Top half of a toy quadcopter's body, 50,000 a year. Origin: body centre on the seam; nose to −y; rotor axes at (±78.5, ±78.5) mm.

- 1.7 mm screws from below: on each diagonal 36, 78 and 90.8 mm out; at (±9, −39) and (±11, 40). The bottom half meets their bosses 0.6 below the seam, in 3.7 mm sockets at all but those 90.8 out.
- Per rotor: centre the carrier's 5.1 mm tube, top at 16.3; hold down its 24.3 mm ring, top at 1.2; enclose an 8.5 mm motor 11.55 inboard, top at 15.7; clear the carrier's 10 mm cup round the motor, top at 2.3, and the propeller's 5.2 mm sleeve, from 17.2 up. Lift 0.62 N.
- Per guard: two pegs 5 × 2.8 × 5.5, 10.3 from the axis, ±36° about outboard; foot at 7.5; catch face 8.5 outboard, top at 11.3. Goes on and off by hand.
- Button 11.4 across at (0, 3), its 13.4 flange topping at 16.9.
- Nose bezel: 10 mm, shoulder at y −44.3, neck 6.6.
- Battery socket flange 8.4 wide, y 41.5–42.3, top at 3.6.
- Foam pad's top at 8, at (−5, −4.4).
- Blades sweep 25 above the seam.
- Unmarked top, closed by hand without fixtures.

ABS, injection moulded with 1.0 mm walls and a flat parting on the seam. The motor towers are half round and open toward the shaft, so the core can shut off there without a slide. The melt enters through the button hole, which is drilled out afterwards, so the top keeps no gate mark. Screw bosses hang from the roof with 1.35 mm pilots. Above about 0.6 mm, roots draw the 1.0 mm roof in and mark the top. Ribs of 1.0 to 1.1 mm would do so, so those in the pods, towers and tail are 0.45 mm at their tips and at most 0.6 mm at their roots. The bosses need walls of 1.1 mm round their screws, which draft brings to about 1.2 mm at the roof. On the plain roof the largest ball that fits in that joint would be 1.0 + 1.2²/(4 × 1.0) = 1.36 mm. A groove 0.3 mm deep round each boss, with the pilot run in as deep, leaves 0.7 mm of roof and brings the ball down to 0.7 + 1.2²/(4 × 0.7) = 1.21 mm. The foam's post is a cross of the same thin ribs; it is 10 mm tall and so reaches 0.7 mm at the roof, and it has the same groove. The cavity gets a fine matt spark-eroded finish, Ra 1.6 µm, which hides the slight sink left over the bosses and still lets go of the towers' backs with their 1.3° of draft. The hooks, their wells, the peg sockets and the towers' open fronts have only 0.6°, so the cavity is polished there.

The guard's catch needs a hook that gives 0.5 mm. Standing on the pod's top it would be 3.9 mm long and strain 1.5 × 1.0 × 0.5/3.9² = 4.9%. I sink it in a well, which makes it 8.2 mm long and brings that to 1.1%. The well is open below the barb, so the core forms the barb's underside.

Closing is blind over four tubes, so each collar has a funnel 1.26 mm wider in radius than its 5.3 mm bore. Three ribs per pod stop 0.05 mm above the ring and hold it down.

The part in CadQuery (millimetres):

```python
"""Upper shell."""

import math
import cadquery as cq

ROTOR_PITCH = 157
REACH = ROTOR_PITCH / math.sqrt(2)
ARM_ANGLES = (225, 315, 45, 135)
WALL = 1.0
RIB_T = 0.9
RIB_TIP = 0.45  # ribs under the roof: draft brings their roots to about 0.6, which leaves no sink marks
DRAFT = 0.6
OVERRUN = 3  # lofted skins run this far past the seam before they are trimmed
FIRM_PRESS = 0.09
PRESS = 0.05
SLIP = 0.1
LEAD_IN = 0.3
CLEAR = 0.3
NOSE_Y = -46
TAIL_Y = 48
CANOPY_LINE = [(NOSE_Y, 0), (-45.3, 4), (-42.5, 8.3), (-37, 12.3), (-28, 15.8), (-15, 18.4), (0, 19.5), (15, 19.4), (28, 17.8), (38, 14.2), (45.5, 7), (TAIL_Y, 0)]
FLANK_LINE = [(-50, 8.4, 12), (-45, 11.8, 15), (-36, 17, 19), (-28, 19.4, 19), (-15, 20.8, 17), (0, 21.2, 14), (20, 21.2, 12), (36, 20.2, 11), (52, 17.6, 11)]
CROWN_SPAN = 24
END_SWEEP = 5
CANOPY_CROWN = 4.6
BELLY_LEAN = 16
CREASE_R = 1.2
ROOT_R = 2.5
ARM_ROWS = [(14, 8.8, 12.8, 5.2), (34, 7.2, 10.9, 5.2), (55, 5.9, 9.0, 5.4), (77, 5.2, 7.3, 5.8), (97.5, 5.1, 6.4, 6.3)]
ARM_TOP = [(1, 0), (0.84, 0.42), (0.61, 0.8), (0.35, 0.96), (0, 1)]
POD_R = 13.5
POD_H = 7.5
POD_EDGE_R = 1.8
POD_BLEND_R = 5
POD_DRAFT = 3
TOWER_X = -12.3
TOWER_FACE_X = -11.2
TOWER_R = 5.9
TOWER_H = 17.4
TOWER_DRAFT = 1.3
TOWER_EDGE_R = 0.8
ROOF_RIB_Y = 1.7
ROOF_RIB_L = 2.2
BACK_RIB_ANGLES = (125, 235)
BACK_RIB_Z = (9, 12)  # foot and head of the lead-in
BACK_RIB_GAP = 0.15
MAST_R = 5.5
MAST_TOP_R = 4.7
MAST_H = 16.3
MAST_EDGE_R = 0.4
MAST_FOOT_R = 1.3
MAST_BORE_R = 5.1
COLLAR_R = 3.95
COLLAR_H = 18
COLLAR_BORE_R = 2.95
FUNNEL_L = 1.5
HOOK_X = 7.0
HOOK_T = 1.1
HOOK_W = 3.6
HOOK_REACH = 0.9
HOOK_Z = 11.4
HOOK_TOP = 12.7
HOOK_LAND = 0.6
HOOK_ROOT = 3.2  # sunk in a well, so that the barb's 0.5 of travel strains the hook by 1.1%
HOOK_GAP = 1.0
PEG_R = 10.3
PEG_ANGLE = 36
PEG_W = 5.0
PEG_T = 2.8
PEG_L = 5.5  # the pegs enter before the guard meets the hook
HOLD_RIB_ANGLES = (0, 110, 250)
POD_RIB_R = 11.2
MODULE = 0.3
PINION_TEETH = 11
GEAR_TEETH = 66
MOTOR_X = -MODULE * (PINION_TEETH + GEAR_TEETH) / 2
MOTOR_D = 8.5
MOTOR_L = 20
MOTOR_Z = -4.3
TUBE_TOP = 16.3
TUBE_TOP_R = 2.55
RING_TOP = 1.2
CUP_WALL = 0.8
CUP_TOP = 2.3
CUP_BORE_R = (MOTOR_D - FIRM_PRESS) / 2
CUP_R = CUP_BORE_R + CUP_WALL
CUP_ROOM_R = CUP_R + 0.15
CEILING = -2.2
DECK = CEILING + WALL
BATTERY_PLUG = (6.4, 3.8, 7)
BATTERY_SOCKET_H = 6.5
SOCKET_FLANGE = (8.4, 4.8, 0.8)
SOCKET_Z = DECK + SOCKET_FLANGE[1] / 2
SOCKET_BACK = TAIL_Y - BATTERY_SOCKET_H
SOCKET_RIB_X = 2.8
PILOT_D = 1.35
PILOT_L = 3
BOSS_D = 3.5
BOSS_FOOT = -0.6
GROOVE_D = 5.0
GROOVE_DEPTH = 0.3
ARM_SCREWS = (36, 78)
LEG_SCREW_X = -20.2
BODY_SCREWS = [(-9, -39), (9, -39), (-11, 40), (11, 40)]
BEZEL_D = 10
BEZEL_FRONT = -46.4
BEZEL_T = 2.1
NECK_D = 6.6
NECK_L = 1.3
NOSE_PAD_W = 12
BUTTON_Y = 3
BUTTON_D = 11.4
BUTTON_SEAT = 17.6
BUTTON_FLANGE_D = 13.4
BUTTON_GAP = 0.3
BOARD_T = 1.0
BOARD_Z = 3
BOARD_TOP = BOARD_Z + BOARD_T
FOAM_AT = (-5, -4.4)
FOAM_T = 4
FOAM_POST_W = 3.8


def tan(degrees):
    return math.tan(math.radians(degrees))


def turned(angles):
    return [cq.Location((0, 0, 0), (0, 0, 1), angle) for angle in angles]


ARMS = turned(ARM_ANGLES)
PODS = [arm * cq.Location((REACH, 0, 0)) for arm in ARMS]
PEGS = [turn * cq.Location((PEG_R, 0, 0)) for turn in turned((-PEG_ANGLE, PEG_ANGLE))]
SCREWS = [cq.Location((arm * cq.Location((x, 0, 0))).toTuple()[0]) for arm in ARMS for x in (*ARM_SCREWS, REACH + LEG_SCREW_X)]
SCREWS += [cq.Location((x, y, 0)) for x, y in BODY_SCREWS]
FOAM = cq.Location((*FOAM_AT, 0))
CANOPY_H = max(z for _, z in CANOPY_LINE)
ABOVE_SEAM = cq.Workplane().box(3 * REACH, 3 * REACH, 3 * CANOPY_H, centered=(True, True, False))


def placed(body, places):
    """Copies of a body at all the places."""
    solids = body.solids().vals()
    return cq.Workplane().newObject([solid.moved(place) for place in places for solid in solids]).combine()


def post(diameter, start, end, draft=DRAFT):
    """A drafted round post along z that has this diameter at start and widens toward end."""
    radii = diameter / 2, diameter / 2 + abs(end - start) * tan(draft)
    low, high = radii if end > start else radii[::-1]
    return cq.Workplane(obj=cq.Solid.makeCone(low, high, abs(end - start), cq.Vector(0, 0, min(start, end)), cq.Vector(0, 0, 1)))


def rib(length, width, start, end):
    """A drafted block along z that has this plan at start and widens toward end."""
    spread = 2 * abs(end - start) * tan(DRAFT)
    return (
        cq.Workplane(origin=(0, 0, start))
        .rect(length, width)
        .workplane(offset=end - start)
        .rect(length + spread, width + spread)
        .loft()
    )


def peg(grow, start, end):
    """A guard's oblong peg, or with grow its socket, which has this plan at start and widens toward end."""
    width, thickness = PEG_W + 2 * grow, PEG_T + 2 * grow
    spread = 2 * (end - start) * tan(DRAFT)
    return (
        cq.Workplane(origin=(0, 0, start))
        .slot2D(width, thickness, 90)
        .workplane(offset=end - start)
        .slot2D(width + spread, thickness + spread, 90)
        .loft()
    )


def half_section(points):
    """A closed outline of (radius, height) points, to revolve about z."""
    return cq.Workplane("XZ").polyline(points).close()


def pilot_hole(mouth, end):
    """The cored hole for a tapping screw: straight where the thread grips, drafted beyond."""
    return half_section([(0, mouth), (PILOT_D / 2 + LEAD_IN, mouth), (PILOT_D / 2, mouth + LEAD_IN), (PILOT_D / 2, mouth + PILOT_L),
                         (PILOT_D / 2 - (end - mouth - PILOT_L) * tan(DRAFT), end), (0, end)]).revolve()


def inward(points, inset):
    """The points of a line that runs left to right over a body, moved into the body by inset."""
    line = cq.Edge.makeSpline([cq.Vector(x, y, 0) for x, y in points], parameters=list(range(len(points))))
    ways = [line.tangentAt(k, mode="parameter") for k in range(len(points))]
    return [(x + way.y * inset, y - way.x * inset) for (x, y), way in zip(points, ways)]


def arch(x, points, inset):
    """A section across x that arches over the seam, and runs on a little past it."""
    first, last = [(x0 + 0.6 * (x0 - x1) * OVERRUN / z1, -OVERRUN) for (x0, _), (x1, z1) in (points[:2], points[:-3:-1])]
    return cq.Workplane("YZ", origin=(x, 0, 0)).spline(inward([first, *points, last], inset)).close().val()


def fuselage(inset):
    outer_line = [(y * (1 - END_SWEEP / (TAIL_Y if y > 0 else -NOSE_Y)), z * (1 - CANOPY_CROWN / CANOPY_H)) for y, z in CANOPY_LINE]
    canopy = cq.Solid.makeLoft([arch(x, outer_line if x else CANOPY_LINE, inset) for x in (-CROWN_SPAN, 0, CROWN_SPAN)])
    plans = []
    for z in (-OVERRUN / 2, CANOPY_H + OVERRUN):
        plan = [(y, x - z * tan(lean)) for y, x, lean in FLANK_LINE]
        flank = [(x, y) for y, x in inward(plan, inset * math.hypot(1, tan(BELLY_LEAN)))]
        other = [(-x, y) for x, y in reversed(flank)]
        plans.append(cq.Workplane(origin=(0, 0, z)).spline(flank).lineTo(*other[0]).spline(other).close().val())
    body = cq.Workplane(obj=canopy).intersect(cq.Workplane(obj=cq.Solid.makeLoft(plans, True)))
    if inset < CREASE_R / 2:
        body = body.edges().sort(lambda edge: edge.Length())[-2:].fillet(CREASE_R - inset)
    return body


def arm(inset):
    shape = [(-y, z) for y, z in ARM_TOP] + ARM_TOP[-2::-1]
    return cq.Workplane(obj=cq.Solid.makeLoft(
        [arch(x, [(y * width, z * height) for y, z in shape], inset) for x, width, height, _ in ARM_ROWS]))


def at_root(edge):
    """Whether an edge runs over an arm where it joins the fuselage."""
    box = edge.BoundingBox()
    return box.zmax > 0 and box.ylen < TAIL_Y and abs(edge.Center().x) < CROWN_SPAN


def airframe(inset):
    """The fuselage with its four arms, blended at their roots on the outside."""
    frame = fuselage(inset).union(placed(arm(inset), ARMS))
    if not inset:
        frame = frame.edges().filter(at_root).fillet(ROOT_R).intersect(ABOVE_SEAM)
    return frame


def keyhole(radius, lobe_x, lobe_radius, blend):
    """A circle about the shaft, blended into a smaller one about the motor."""
    far, near = radius + blend, lobe_radius + blend
    x = (far ** 2 - near ** 2 + lobe_x ** 2) / (2 * lobe_x)
    centre, lobe = cq.Vector(x, math.sqrt(far ** 2 - x ** 2), 0), cq.Vector(lobe_x, 0, 0)
    a, b = centre * (radius / far), lobe + (centre - lobe) * (lobe_radius / near)
    middle = centre + ((a + b) * 0.5 - centre).normalized() * blend
    return (
        cq.Workplane()
        .moveTo(a.x, -a.y)
        .threePointArc((radius, 0), (a.x, a.y))
        .threePointArc((middle.x, middle.y), (b.x, b.y))
        .threePointArc((lobe_x - lobe_radius, 0), (b.x, -b.y))
        .threePointArc((middle.x, -middle.y), (a.x, -a.y))
        .close()
    )


def upper_pod():
    beyond_face = (
        cq.Workplane(cq.Plane((TOWER_FACE_X, 0, TOWER_H), (0, 1, 0), (1, 0, tan(DRAFT))))
        .rect(4 * TOWER_H, 4 * TOWER_H)
        .extrude(2 * TOWER_R)
    )
    tower = (
        post(2 * (TOWER_R - TOWER_H * tan(TOWER_DRAFT)), TOWER_H, 0, TOWER_DRAFT)
        .faces(">Z").edges().fillet(TOWER_EDGE_R)
        .translate((TOWER_X, 0, 0))
        .cut(beyond_face)
    )
    mast = half_section([(0, POD_H), (MAST_R, POD_H), (MAST_TOP_R, MAST_H), (COLLAR_R + SLIP, MAST_H), (COLLAR_R, COLLAR_H), (0, COLLAR_H)]).revolve()
    pod = (
        keyhole(POD_R, TOWER_X, TOWER_R - 2 * SLIP, POD_BLEND_R)
        .extrude(POD_H, taper=POD_DRAFT)
        .faces(">Z").edges().fillet(POD_EDGE_R)
        .union(tower)
        .union(mast)
    )
    for radius, size in ((MAST_R, MAST_FOOT_R), (MAST_TOP_R, MAST_EDGE_R), (COLLAR_R, MAST_EDGE_R)):
        pod = pod.edges("%CIRCLE").filter(lambda edge: math.isclose(edge.radius(), radius, abs_tol=1e-6)).fillet(size)
    return pod


def upper_pod_room():
    """The hollow of drum and mast, with the motor's well and the room for its cup."""
    drum = (
        post(2 * (POD_R - WALL - (POD_H - WALL) * tan(POD_DRAFT)), POD_H - WALL, -OVERRUN, POD_DRAFT)
        .faces(">Z").edges().fillet(POD_EDGE_R - WALL)
    )
    mast = half_section([(0, 0), (MAST_BORE_R, 0), (MAST_TOP_R + SLIP - WALL, MAST_H - WALL), (0, MAST_H - WALL)]).revolve()
    well_d = 2 * (TOWER_R - WALL + OVERRUN * tan(TOWER_DRAFT))
    well = (
        cq.Workplane(origin=((TOWER_X + MOTOR_X) / 2, 0, -OVERRUN))
        .slot2D(MOTOR_X - TOWER_X + well_d, well_d)
        .extrude(OVERRUN + TOWER_H - WALL, taper=TOWER_DRAFT)
    )
    cup = post(2 * CUP_ROOM_R, CUP_TOP + CLEAR, -OVERRUN).translate((MOTOR_X, 0, 0))
    return drum.union(mast).union(well).union(cup)


def hook_well(grow, end, top):
    """The well in which the guard's hook stands, or with grow its wall; it runs outboard to end."""
    length = end - HOOK_X + HOOK_GAP + grow
    return rib(length, HOOK_W + 2 * (HOOK_GAP + grow), HOOK_ROOT - grow, top).translate((end - length / 2, 0, 0))


def nose_seat():
    """The stepped bore along y in which the two shells hold the lens bezel."""
    step = BEZEL_FRONT + BEZEL_T
    neck = cq.Workplane("XZ", origin=(0, step + NECK_L, 0)).circle(NECK_D / 2).extrude(NECK_L + BEZEL_T)
    return cq.Workplane("XZ", origin=(0, step, 0)).circle(BEZEL_D / 2 + SLIP).extrude(2 * BEZEL_T).union(neck)


def socket_seat():
    """The room for the battery socket in the tail, with a groove for its flange and a way for its leads."""
    (width, depth, _), (flange_w, flange_h, flange_t) = BATTERY_PLUG, SOCKET_FLANGE
    back = (0, SOCKET_BACK - SLIP, SOCKET_Z)
    socket = cq.Workplane(origin=back).box(width + 2 * SLIP, BATTERY_SOCKET_H + WALL, depth + SLIP, centered=(True, False, True))
    flange = cq.Workplane(origin=back).box(flange_w + 2 * SLIP, flange_t + 2 * SLIP, flange_h, centered=(True, False, True))
    leads = cq.Workplane(origin=back).box(width - 2 * WALL, 4 * WALL, depth + SLIP)
    return socket.union(flange).union(leads)


bosses = placed(post(BOSS_D, BOSS_FOOT, CANOPY_H).cut(pilot_hole(BOSS_FOOT, CANOPY_H)), SCREWS)
hollow = airframe(WALL)
# Grooves in the roof's underside, round the bosses and the foam's post, against sink marks on the top
grooves = placed(post(GROOVE_D, CANOPY_H, 0), [*SCREWS, FOAM]).intersect(hollow.translate((0, 0, GROOVE_DEPTH)))
room = (
    hollow
    .union(grooves)
    .cut(bosses)
    .cut(post(BUTTON_FLANGE_D + WALL, BUTTON_SEAT, CANOPY_H).translate((0, BUTTON_Y, 0)))
    # Two ribs hold the battery socket's flange down in its groove
    .cut(placed(rib(RIB_TIP, 2 * WALL, DECK + SOCKET_FLANGE[1] + 2 * SLIP, CANOPY_H),
                [cq.Location((side * SOCKET_RIB_X, SOCKET_BACK, 0)) for side in (-1, 1)]))
    # A crossed post carries the barometer's foam
    .cut(placed(rib(RIB_TIP, FOAM_POST_W, BOARD_TOP + FOAM_T, CANOPY_H), [FOAM * turn for turn in turned((0, 90))]))
    # The thickened wall round the bezel's seat
    .cut(rib(NOSE_PAD_W, 2 * BEZEL_T, -OVERRUN, CANOPY_H).translate((0, BEZEL_FRONT + NECK_L - 2 * SLIP, 0)))
)

# Sockets for the guard's pegs, and ribs that hold the carrier and the motor down
peg_sockets = placed(peg(RIB_T, POD_H - PEG_L, POD_H - WALL + SLIP), PEGS)
hold_rib_l = POD_R - WALL - POD_RIB_R + SLIP
hold_ribs = placed(
    rib(hold_rib_l, RIB_TIP, RING_TOP + PRESS, POD_H - WALL + SLIP).translate((POD_RIB_R + hold_rib_l / 2, 0, 0)),
    turned(HOLD_RIB_ANGLES),
)
roof_ribs = (
    cq.Workplane(origin=(TOWER_FACE_X - ROOF_RIB_L, 0, MOTOR_Z + MOTOR_L + CLEAR))
    .pushPoints([(0, -ROOF_RIB_Y), (0, ROOF_RIB_Y)])
    .box(ROOF_RIB_L, RIB_TIP, TOWER_H - WALL / 2 - MOTOR_Z - MOTOR_L, centered=(False, True, False))
)
# Two ribs back the motor's top, and keep a channel free for its leads
inner, (foot, head), roof = MOTOR_D / 2 + BACK_RIB_GAP, BACK_RIB_Z, TOWER_H - WALL + SLIP
back_rib = (
    half_section([(inner + WALL, foot), (inner + WALL, roof), (inner - SLIP / 2, roof), (inner, head)])
    .extrude(WALL, both=True)
    .intersect(rib(2 * POD_R, RIB_TIP, foot, roof))
)
back_ribs = placed(back_rib, [cq.Location((MOTOR_X, 0, 0)) * turn for turn in turned(BACK_RIB_ANGLES)])
# A funnel leads the carrier's tube into the collar
seat, under = TUBE_TOP_R + SLIP, MAST_H - WALL
funnel = half_section([(seat, under), (seat, under + SLIP), (seat + FUNNEL_L, under + SLIP), (seat + FUNNEL_L, under - FUNNEL_L)]).revolve()
fittings = (
    peg_sockets
    .union(hold_ribs)
    .union(roof_ribs)
    .union(back_ribs)
    .union(funnel)
    .union(hook_well(RIB_T, HOOK_X + HOOK_T - SLIP, POD_H - WALL + SLIP))
)

# Hook over the guard's root, with a lead-in on top
face, tip = HOOK_X + HOOK_T, HOOK_X + HOOK_T + HOOK_REACH
hook = (
    half_section([(HOOK_X, HOOK_ROOT), (face - SLIP, HOOK_ROOT), (face, HOOK_Z), (tip, HOOK_Z), (tip, HOOK_Z + HOOK_LAND), (tip - HOOK_LAND, HOOK_TOP), (HOOK_X + SLIP, HOOK_TOP)])
    .extrude(HOOK_W, both=True)
    .intersect(rib(2 * POD_R, HOOK_W, HOOK_TOP, HOOK_ROOT))
)

# The collar centres the top of the carrier's tube, and clears the propeller's sleeve above it
collar_bore = (
    cq.Workplane(origin=(0, 0, TUBE_TOP)).circle(COLLAR_BORE_R).extrude(POD_H)
    .union(cq.Workplane(origin=(0, 0, TUBE_TOP - 2 * WALL)).circle(TUBE_TOP_R + SLIP).extrude(2 * WALL))
)

shell = (
    airframe(0)
    .union(placed(upper_pod(), PODS))
    .cut(room)
    .union(bosses.cut(ABOVE_SEAM))
    .cut(placed(upper_pod_room(), PODS))
    .union(placed(fittings, PODS))
    .cut(placed(hook_well(0, tip + CLEAR, HOOK_Z), PODS))
    .union(placed(hook, PODS))
    .cut(placed(collar_bore, PODS))
    .cut(placed(peg(0, POD_H - PEG_L, POD_H + WALL), [pod * place for pod in PODS for place in PEGS]))
    .cut(nose_seat())
    .cut(socket_seat())
    .cut(cq.Workplane(origin=(0, BUTTON_Y, 0)).circle(BUTTON_D / 2 + BUTTON_GAP).extrude(2 * CANOPY_H))
)

result = shell
```
